- Closes the top of a square mast tube and guides the round rod that slides through it.
- Datum: tube top, z = 0, on the rod's axis.
- Tube: 50 outside, 44 inside. Two M4 × 12 screws come through its 3 mm +x wall at z = −18. Their spacing is free.
- Rod: stainless, 25 nominal, up to 25.125 as delivered, with a 600 stroke.
- Rod wiper: 25 × 33 × 5, seated at the top.
- Lower stop: a 42 mm flange on the rod lands on the guide at z = 6 with up to 100 N.
- Upper stop: a 32 × 26 sleeve on the rod strikes the guide's underside at z = −36 with up to 600 N.
- Side load from the rod: 240 N.
- Outdoors, 5 to 40 °C, no greasing.
- Ten a year.

The rod must slide dry and never seize, so the guide is acetal. Its bore is 25.25, which leaves 0.125 on the thickest rod. Cooling to 5 °C shrinks the bore by about 0.04, so the rod stays free. Over 37 mm of bore, 240 N is only 0.26 MPa.

Milling suits the square shape. The 43.7 spigot, 50 mm lip and bore are cut in one set-up, so they stay in line, and the wiper's seat in a second. The flange lands on the lip outside the 33 mm seat.

Both screws enter from one side and draw the guide against that wall. Screws from opposite walls would pull the bore oval. At 28 apart they pass beside the bore, so the blind threads can be 12 deep. On the centre line only 9 mm of material is left.

CAD program (build123d, mm):

```python
"""Guide."""

import math
from build123d import *

ROD_R = 12.5
TUBE = 50
TUBE_T = 3
GUIDE_DEPTH = 36
GUIDE_LIP = 6
GUIDE_PLAY, GUIDE_SCREW_Y, GUIDE_TAP = 0.25, 14, 12  # the rod is tube to ISO 1127 D4, up to 0.125 over size
UP = (0, 0, 1)
LEFT = (1, 0, 0)
CUT = Mode.SUBTRACT


def aim(at, way, x=None):
    """A place whose z axis points the given way; its x axis lies level unless given."""
    way = Vector(way).normalized()
    level = Vector(UP).cross(way)
    return Location(Plane(Vector(at), x_dir=x or (level if level.length > 1e-6 else LEFT), z_dir=way))


def both(size):
    return (-size, size)


def sunk(places, depth):
    return [p * Pos(0, 0, -depth) for p in places]


def behind(places, depth):
    """The same spots on the far face of the work, looking the other way."""
    return [p * Pos(0, 0, -depth) * Rot(180, 0, 0) for p in places]


def rod(d, zs, places=(Location(),), mode=Mode.ADD):
    with Locations(*sunk(places, -sum(zs) / 2)):
        Cylinder(d / 2, abs(zs[1] - zs[0]), mode=mode)


def drill(places, d, depth, above=0.5):
    rod(d, (-depth, above), places, CUT)


def drill_blind(places, d, depth):
    """Holes that end in the point of a 118 degree drill."""
    drill(places, d, depth)
    with Locations(*behind(places, depth)):
        Cone(d / 2, 0, d / 2 / math.tan(math.radians(59)), align=(Align.CENTER, Align.CENTER, Align.MIN), mode=CUT)


def pad(length, width, r, zs, places=(Location(),), mode=Mode.ADD):
    """Rounded rectangles, or slots where r is half the width, extruded between two heights."""
    with BuildSketch(*[Plane(p).offset(zs[0]) for p in places]) as outline:
        if 2 * r >= min(length, width):
            SlotOverall(max(length, width), min(length, width), rotation=90 * (width > length))
        else:
            RectangleRounded(length, width, r)
    extrude(outline.sketch, zs[1] - zs[0], mode=mode)


GUIDE_SCREWS = [aim((TUBE / 2, y, -GUIDE_DEPTH / 2), LEFT) for y in both(GUIDE_SCREW_Y)]
GUIDE_W = TUBE - 2 * TUBE_T - 0.3
GUIDE_BORE = 2 * ROD_R + GUIDE_PLAY
WIPER_D = 33
WIPER_H = 5
GUIDE_TAPS = sunk(GUIDE_SCREWS, (TUBE - GUIDE_W) / 2)

with BuildPart() as guide:
    pad(GUIDE_W, GUIDE_W, 3, (-GUIDE_DEPTH, 0))
    pad(TUBE, TUBE, 3, (0, GUIDE_LIP))
    drill([Pos(0, 0, GUIDE_LIP)], GUIDE_BORE, 50)
    drill([Pos(0, 0, GUIDE_LIP)], WIPER_D, WIPER_H)
    drill_blind(GUIDE_TAPS, 4, GUIDE_TAP)

result = guide.part
```
